Under four arms of a spraying drone hangs a 20 mm tube that carries two nozzles, about 0.2 kg in all. This part holds it. Measured down from the arm's axis, a flat clamp foot, 38 mm wide, lies at 39 mm. It has M3 threads 19 mm either way along the arm and 14 mm either way across, and a 12 mm hole in its middle. The arm's own tube, 40 mm in diameter, has a 14 mm hole above that. The hanging tube's top lies at 43.5 mm. An 8 mm spray hose comes down through all of this and must not chafe on a metal or carbon edge, though rotors shake it at up to 41 Hz. Yearly need: 12,000.

The part has two jobs: to carry a light tube, and to guide a hose past sharp edges. One moulding in PA6-GF30 does both.

A 4.5 mm flange, 48 x 38 mm, takes four M3 screws into the clamp's foot. Below it a socket with a 20.2 mm bore takes 35.5 mm of the tube, with 0.1 mm all round for adhesive. Its outside narrows from 28.5 to 25 mm, thickest at the flange, where the bending is greatest.

Above the flange an 11.5 mm liner rises 18 mm through the clamp's 12 mm hole and ends 1 mm below the arm tube. It keeps the hose off the clamp's edge and centres it in the 14 mm hole. The hose's bore is 8 mm at the bottom, where it is snug, and 9 mm at the top. All of this lies on one axis, so the mould opens along it.

The part in CadQuery (millimetres):

```python
"""Drop adapter. Its bore is snug on the hose, and goes on as a liner that keeps the hose off the edges of clamp and tube"""

import cadquery as cq

TUBE_D = 40
GLUE_GAP = 0.2
CLAMP_FOOT = -39
LINER_HOLE = 12
ROD_D = 20
ROD_TOP = -43.5
ADAPTER_END = -79
HOSE_D = 8
ADAPTER_SCREWS = [(x, y) for x in (-19, 19) for y in (-14, 14)]


def turned(profile):
    """Revolves a profile of (diameter, place along the axis) about Z."""
    points = [(d / 2, h) for d, h in profile]
    return cq.Workplane("XZ").polyline(points).close().revolve(360, (0, 0, 0), (0, 1, 0))


liner = -TUBE_D / 2 - 1

flange = (
    cq.Workplane("XY", origin=(0, 0, CLAMP_FOOT))
    .workplane(invert=True)
    .placeSketch(cq.Sketch().rect(48, 38).vertices().fillet(5))
    .extrude(CLAMP_FOOT - ROD_TOP, taper=2)
)
body = turned([
    (0, ROD_TOP),
    (ROD_D + GLUE_GAP, ROD_TOP),
    (ROD_D + GLUE_GAP, ADAPTER_END + 0.5),
    (ROD_D + 1.2, ADAPTER_END),
    (25, ADAPTER_END),
    (26.5, -52),
    (28.5, -51),
    (29, CLAMP_FOOT),
    (LINER_HOLE - 0.5, CLAMP_FOOT),
    (LINER_HOLE - 0.9, liner),
    (0, liner),
])
bore = turned([(0, ROD_TOP), (HOSE_D, ROD_TOP), (HOSE_D + 1, liner), (0, liner)])
screws = (
    cq.Workplane("XY", origin=(0, 0, ROD_TOP))
    .pushPoints(ADAPTER_SCREWS)
    .circle(3.4 / 2)
    .extrude(CLAMP_FOOT - ROD_TOP)
)

result = flange.union(body).cut(bore).cut(screws)
```
